To set the friction of a laboratory arm's joint, a user turns an M4 x 20 hexagon bolt with the fingers, at up to 0.2 N m. Design the grip that goes on the bolt for good. The bolt's head is 7 mm across flats and 2.8 mm high, and 14.5 mm of its shank must stand out of the grip's inner face. That face presses with 160 N on a steel washer, 8 mm across and 0.5 mm thick, which lies on disc springs 12 mm across and 1.65 mm high; beyond them is a flat plate that the fingers must clear. Hands may be wet with salt solution or ethanol. The yearly need is 3,000.

I press the knob in phenolic round the bolt's head. The hexagon carries the torque without glue, and the hard resin doesn't creep under the steady 160 N as a soft thermoplastic would.

It is 20 mm across, so 0.2 N m takes 10 N from each of two opposed fingers. Six flutes about 2 mm deep give wet fingers a hold and still leave about 4 mm of resin outside the head's corners.

A hub 8 mm across and 3 mm high bears on the washer. It lifts the wide part 5.15 mm off the plate, room for fingertips. The head's underside lies 5.5 mm inside, which leaves 14.5 mm of shank free and 1.7 mm of resin over the head at the middle.

The mould parts under the lobes. The flutes run straight to that face with a slight taper, so nothing is undercut.

The part in build123d (millimetres):

```python
"""Knob."""

from build123d import *

BASE = (Align.CENTER, Align.CENTER, Align.MIN)
TOP = (Align.CENTER, Align.CENTER, Align.MAX)
BOLT_D = 4
BOLT_L = 20
BOLT_AF = 7
KNOB_D = 20
KNOB_H = 10
KNOB_DOME = 2.5
HUB_D = 8
HUB_L = 3
LOBES = 6
BOLT_SUNK = 5.5


def rounded(corners):
    """A face through corners (x, y) or (x, y, radius)."""
    with BuildSketch() as face:
        Polygon(*[corner[:2] for corner in corners], align=None)
        for x, y, radius in (corner for corner in corners if len(corner) == 3):
            fillet(face.vertices().sort_by_distance((x, y, 0))[0], radius)
    return face.sketch


def turned(corners):
    """A profile revolved about z."""
    with BuildPart() as body:
        with BuildSketch(Plane.XZ):
            add(rounded(corners))
        revolve(axis=Axis.Z)
    return body.part


def make_clamp_bolt():
    with BuildPart() as bolt:
        with BuildSketch():
            RegularPolygon(BOLT_AF / 2, 6, major_radius=False)
        extrude(amount=2.8)
        Cylinder(BOLT_D / 2, BOLT_L, align=TOP)
    return bolt.part


with BuildPart() as knob:
    add(turned([(0, 0), (HUB_D / 2, 0), (HUB_D / 2 + 0.1, HUB_L, 0.5), (KNOB_D / 2, HUB_L), (KNOB_D / 2 - 0.2, KNOB_H - KNOB_DOME, 1.5),
                (KNOB_D / 4, KNOB_H, 15), (0, KNOB_H)]))
    with Locations((0, 0, HUB_L)), PolarLocations(KNOB_D / 2 + 2, LOBES):
        Cone(3.8, 4, KNOB_H - HUB_L, align=BASE, mode=Mode.SUBTRACT)
    with Locations((0, 0, BOLT_SUNK)):
        add(make_clamp_bolt(), mode=Mode.SUBTRACT)

result = knob.part
```
